Design the large gear of the base drive in a palletizing robot. It sits on the hollow input sleeve of a reducer, and cables rise through the middle.

Take the sleeve's end face as zero. A spigot of 121.96 mm stands 10 mm above it, and the face has eight M8 threads on a 146 circle. A pinion with 30 teeth, module 3, 20°, runs 165 mm off the axis; its teeth reach from 1 mm below the face to 31 above. A casting closes the room 47 mm above the face. Nothing may reach into the sleeve's 106 bore.

The gear turns at up to 1,125 rpm both ways and carries 275 N m at peak, in semi-fluid grease. Yearly need: 300.

A centre distance of 165 with module 3 and a 30-tooth mate leaves 80 teeth, 246 mm over the tips. At 275 N m the tooth force is 275 / 0.12 = 2.3 kN. On a face 30 wide that bends the teeth with about 60 MPa, which 16MnCr5, case-hardened, takes easily. The 30 mm also lies inside the pinion's 32, so small height errors don't narrow the contact.

The middle would only be drilled away, so I turn the blank from hollow bar, then hob and harden it. The 122 bore is ground after hardening, because it centres the teeth on the spigot.

Eight 9 mm holes on the 146 circle clamp the wheel flat on the sleeve, and friction carries the torque without a key. Their heads sink 9 mm into counterbores, so nothing stands above the wheel. Between the counterbores and the tooth roots about 35 mm of solid rim remains.

The model, in build123d:

```python
"""A1 wheel."""

import math
from collections import namedtuple
from build123d import *

STOCK = 4  # on cast faces that are machined
LEAD = 0.5  # lead-in chamfer
PITCH = {3: 0.5, 4: 0.7, 5: 0.8, 6: 1, 8: 1.25, 10: 1.5, 12: 1.75, 16: 2, 20: 2.5}
CORE = {3: 2.5, 4: 3.3, 5: 4.2, 6: 5, 8: 6.8, 10: 8.5, 12: 10.2, 16: 14, 20: 17.5}
CLEAR = {3: 3.4, 4: 4.5, 5: 5.5, 6: 6.6, 8: 9, 10: 11, 12: 13.5, 16: 17.5, 20: 22, 24: 26}
DRILL_POINT, CUTTER_R = 118, 9


def polar(radius, angle):
    return radius * math.cos(math.radians(angle)), radius * math.sin(math.radians(angle))


def circle_of(pcd, count, start=None):
    """A bolt circle; its first hole lies half a step off the x axis unless start is given."""
    first = 180 / count if start is None else start
    return [polar(pcd / 2, first + 360 * k / count) for k in range(count)]


def corners(x, y):
    return [(x, y), (-x, y), (-x, -y), (x, -y)]


def outline(points):
    """A face through (x, y) corners; a third number rounds that corner."""
    face = Face(Wire.make_polygon([(*p[:2], 0) for p in points]))
    for x, y, radius in (p for p in points if len(p) == 3):
        face = face.fillet_2d(radius, [min(face.vertices(), key=lambda v: math.hypot(v.X - x, v.Y - y))])
    return face


def turned(points, at=Plane.XY):
    """A solid of revolution about at's z, from (diameter, z) corners; a third number rounds that corner."""
    half = outline([(p[0] / 2, *p[1:]) for p in points])
    return Solid.revolve(Plane.XZ * half, 360, Axis.Z).moved(at.location)


def rod(d, start, end, at=Plane.XY):
    return Solid.make_cylinder(d / 2, abs(end - start), at.offset(min(start, end)))


def block(xs, ys, zs):
    return Solid.make_box(xs[1] - xs[0], ys[1] - ys[0], zs[1] - zs[0], Plane((xs[0], ys[0], zs[0])))


def prism(points, start, end, at=Plane.XY):
    return Solid.extrude(at.offset(start) * outline(points), at.z_dir * (end - start))


Pad = namedtuple("Pad", "name at d inner stock points", defaults=(0, STOCK, [(0, 0)]))  # a round face, or a ring
Flat = namedtuple("Flat", "name at wide high stock", defaults=(STOCK,))  # a rectangular face
Seat = namedtuple("Seat", "name at d depth cored points", defaults=(0, [(0, 0)]))  # a bore that fits
Groove = namedtuple("Groove", "name at d width bore")  # for a circlip or an O-ring, below its plane
Tapped = namedtuple("Tapped", "name at points m depth through pitch", defaults=(False, None))
Drilled = namedtuple("Drilled", "name at points d depth sink sink_depth", defaults=(0, 0))  # right through, with a counterbore
Reamed = namedtuple("Reamed", "name at points d depth")
Blind = namedtuple("Blind", "name at points d depth")


def core_of(hole):
    return hole.m - hole.pitch if hole.pitch else CORE[hole.m]


def drilled_depth(hole):
    """To where a hole has its full diameter."""
    if isinstance(hole, Tapped) and not hole.through:
        return hole.depth + 3 * (hole.pitch or PITCH[hole.m])
    return hole.depth + (0.5 if isinstance(hole, Reamed) else 0)


def point_of(d):
    return d / 2 / math.tan(math.radians(DRILL_POINT / 2))


def cutter(cut):
    """What one feature takes away, about its own origin."""
    if isinstance(cut, Pad):
        return turned([(cut.inner, 0), (cut.d, 0), (cut.d, cut.stock + 3), (cut.inner, cut.stock + 3)])
    if isinstance(cut, Flat):
        return prism([(x, y, CUTTER_R) for x, y in corners(cut.wide / 2, cut.high / 2)], 0, cut.stock + 3)
    if isinstance(cut, Seat):
        return turned([(0, -cut.depth), (cut.d, -cut.depth), (cut.d, -LEAD), (cut.d + 2 * LEAD, 0), (cut.d + 2 * LEAD, 1), (0, 1)])
    if isinstance(cut, Groove):
        return rod(cut.d, -cut.width, 0)
    if isinstance(cut, Drilled):
        sink = cut.sink or cut.d
        return turned([(0, -cut.depth - 1), (cut.d, -cut.depth - 1), *([(cut.d, -cut.sink_depth), (sink, -cut.sink_depth)] if cut.sink else []), (sink, 1), (0, 1)])
    if isinstance(cut, Tapped) and cut.through:
        return rod(cut.m, -cut.depth - 1, 1)
    d, small = (cut.m, core_of(cut)) if isinstance(cut, Tapped) else (cut.d, cut.d - 0.25 * isinstance(cut, Reamed))
    deep = drilled_depth(cut)
    return turned([(0, -deep - point_of(small)), (small, -deep), *([(small, -cut.depth), (d, -cut.depth)] if small < d else []), (d, 1), (0, 1)])


def spots(cut, lift=0):
    """The places of a feature's holes, lift above its plane."""
    return [cut.at.location * Pos(x, y, lift) for x, y in getattr(cut, "points", [(0, 0)])]


def cutters(*cuts):
    return [shape.moved(place) for cut in cuts for shape in [cutter(cut)] for place in spots(cut)]


def machined(raw, cuts):
    """The raw piece with its faces, its seats and its holes cut, in this order."""
    with BuildPart() as piece:
        add(raw)
        for kinds in ((Pad, Flat), Seat, (Groove, Tapped, Drilled, Reamed), Blind):
            if tools := cutters(*(cut for cut in cuts if isinstance(cut, kinds))):
                add(tools, mode=Mode.SUBTRACT, clean=False)
    return piece.part


Round = namedtuple("Round", "start outer inner grooves", defaults=((), ()))
Spur = namedtuple("Spur", "module teeth start end")  # 20 degrees; a tooth lies on +x
BACKLASH = 0.1  # off each wheel
HUB_KEYWAY = 3.3


def contour(start, steps, inside=False):
    """The (diameter, z) corners of stepped diameters, with a lead-in on each edge that stands out."""
    points, sign, z = [], -1 if inside else 1, start
    for k, (d, end) in enumerate(steps):
        before = k == 0 or sign * (d - steps[k - 1][0]) > 2 * LEAD
        after = k == len(steps) - 1 or sign * (d - steps[k + 1][0]) > 2 * LEAD
        broken = d - sign * 2 * LEAD
        points += [(broken, z), (d, z + LEAD)] if d and before else [(d, z)]
        points += [(d, end - LEAD), (broken, end)] if d and after else [(d, end)]
        z = end
    return points


def blank(shape):
    end = shape.outer[-1][1]
    with BuildPart() as piece:
        add(turned(contour(shape.start, shape.outer) + contour(shape.start, shape.inner or [(0, end)], True)[::-1]))
        for d, start, width in shape.grooves:
            add(rod(d + 12, start, start + width) - rod(d, start, start + width), mode=Mode.SUBTRACT)
    return piece.part


def tip(gear):
    return gear.module * (gear.teeth + 2)


def tooth_gaps(gear):
    """What the hob takes out."""
    m, pitch, step = gear.module, gear.module * gear.teeth / 2, 360 / gear.teeth
    base, root, top = pitch * math.cos(math.radians(20)), pitch - 1.25 * m, pitch + 1.1 * m
    involute = lambda r: math.tan(a := math.acos(min(base / r, 1))) - a
    half = lambda r: math.degrees((math.pi * m / 2 - BACKLASH) / (2 * pitch) + involute(pitch) - involute(r))
    low = max(root + 0.4 * m, base)
    foot = min(half(low) + math.degrees(0.12 * m / root), 0.47 * step)
    edges = []
    for k in range(gear.teeth):
        flank = lambda way: [polar(r, k * step + way * half(r)) for r in (low, (low + top) / 2, top)]
        left, right, before, after = flank(-1), flank(1), polar(root, k * step - foot), polar(root, k * step + foot)
        edges += [Edge.make_line(before, left[0]), Edge.make_three_point_arc(*left), Edge.make_line(left[2], right[2]), Edge.make_three_point_arc(*right[::-1]),
                  Edge.make_line(right[0], after), Edge.make_line(after, polar(root, (k + 1) * step - foot))]
    return Solid.extrude(Pos(0, 0, gear.start - 0.01) * Face(Wire.make_circle(top + 3), [Wire(edges)]), (0, 0, gear.end - gear.start + 0.02))


def hub_keyway(bore, width, start, end):
    return block((0, bore / 2 + HUB_KEYWAY), (-width / 2, width / 2), (start - 1, end + 1))


Hub = namedtuple("Hub", "shape gear keyway cuts", defaults=(None, None, ()))
A1_SLEEVE_SPIGOT = 122
A1_WHEEL_TEETH = Spur(3, 80, 0, 30)
A1_WHEEL_SCREWS = Drilled("sleeve screws", Plane.XY.offset(30), circle_of(146, 8), CLEAR[8], 30, 15, 9)
A1_WHEEL = Hub(Round(0, [(tip(A1_WHEEL_TEETH), 30)], [(A1_SLEEVE_SPIGOT, 30)]), A1_WHEEL_TEETH, None, [A1_WHEEL_SCREWS])
hub = A1_WHEEL

with BuildPart() as piece:
    add(machined(blank(hub.shape), hub.cuts))
    if hub.keyway:
        add(hub_keyway(*hub.keyway), mode=Mode.SUBTRACT)
    if hub.gear:
        add(tooth_gaps(hub.gear), mode=Mode.SUBTRACT)

result = piece.part
```
